- Keeps a round speakerphone in its cup from behind, and stops it from turning so that its keys stay upright.
- Datum: the phone's axis, on the plane of two plastic columns' ends.
- Columns: 9 mm diameter, 66.5 mm either side, for 2.9 mm tapping screws.
- Phone: 120 mm diameter, its back 2 mm in front of the datum plane. A foam pad, 80 × 26 × 3 mm, goes between.
- USB plug: leaves the phone's back 22 mm to one side and 30 mm off the line of columns. Its grip is 15 × 8 mm.
- Cables hang behind the plane, the nearest at 7.5 mm.
- A finger pushes the phone back with 10 N.
- Quantity: 100 a year.

The phone is round and smooth, so only its plug can stop it turning. I put an eye round the plug's grip, 15.6 × 8.6 mm, in a lug 28 mm wide beside the strap. The 0.3 mm a side lets the plug through but holds the keys upright.

The strap is flat aluminium, 146 × 30 × 1.5 mm, with 3.4 mm holes at 66.5 mm. Being flat, it is finished by the laser but for tumbling, and it takes little of the 7.5 mm before the cables.

The 3 mm pad in a 2 mm gap is squeezed by 1 mm, which keeps the phone seated. If all 10 N met the middle of the 133 mm span, the strap would bend 0.8 mm at 30 MPa. The pad spreads the load, so it moves less.

CAD program (CadQuery, mm):

```python
"""Speaker strap."""

import cadquery as cq

CLEAR = {3: 3.4, 4: 4.5, 5: 5.5, 8: 8.5}  # clearance holes

PLUGS = {"rj45": ((11.7, 8, 12), (13, 10, 16)), "usb": ((12, 4.5, 9), (15, 8, 18)), "hdmi": ((14, 4.5, 8), (20, 10, 18)), "dc": ((5.5, 5.5, 9), (9, 9, 16)), "coax": ((4.5, 4.5, 5), (7, 7, 12))}  # nose and grip
STRAP_T = 1.5
STRAP_L = 146
STRAP_W = 30
STRAP_HOLES = (-66.5, 66.5)
STRAP_EYE, STRAP_EYE_PLAY, STRAP_LUG = (-22, -30), 0.6, (28, 44)  # an eye round its plug clocks the speakerphone


def rounded_plate(x, y, length, width, radius):
    """A plate of the strap's thickness with rounded corners, centred on x, y."""
    return (
        cq.Workplane("XY", origin=(x, y, 0))
        .rect(length, width)
        .extrude(STRAP_T)
        .edges("|Z")
        .fillet(radius)
    )


lug = rounded_plate(STRAP_EYE[0], -STRAP_LUG[1] / 2, *STRAP_LUG, 6)
eye = rounded_plate(*STRAP_EYE, *[size + STRAP_EYE_PLAY for size in PLUGS["usb"][1][:2]], 2)
screw_holes = (
    cq.Workplane("XY")
    .pushPoints([(x, 0) for x in STRAP_HOLES])
    .circle(CLEAR[3] / 2)
    .extrude(STRAP_T)
)

strap = rounded_plate(0, 0, STRAP_L, STRAP_W, 6).union(lug).cut(eye).cut(screw_holes)

result = strap
```
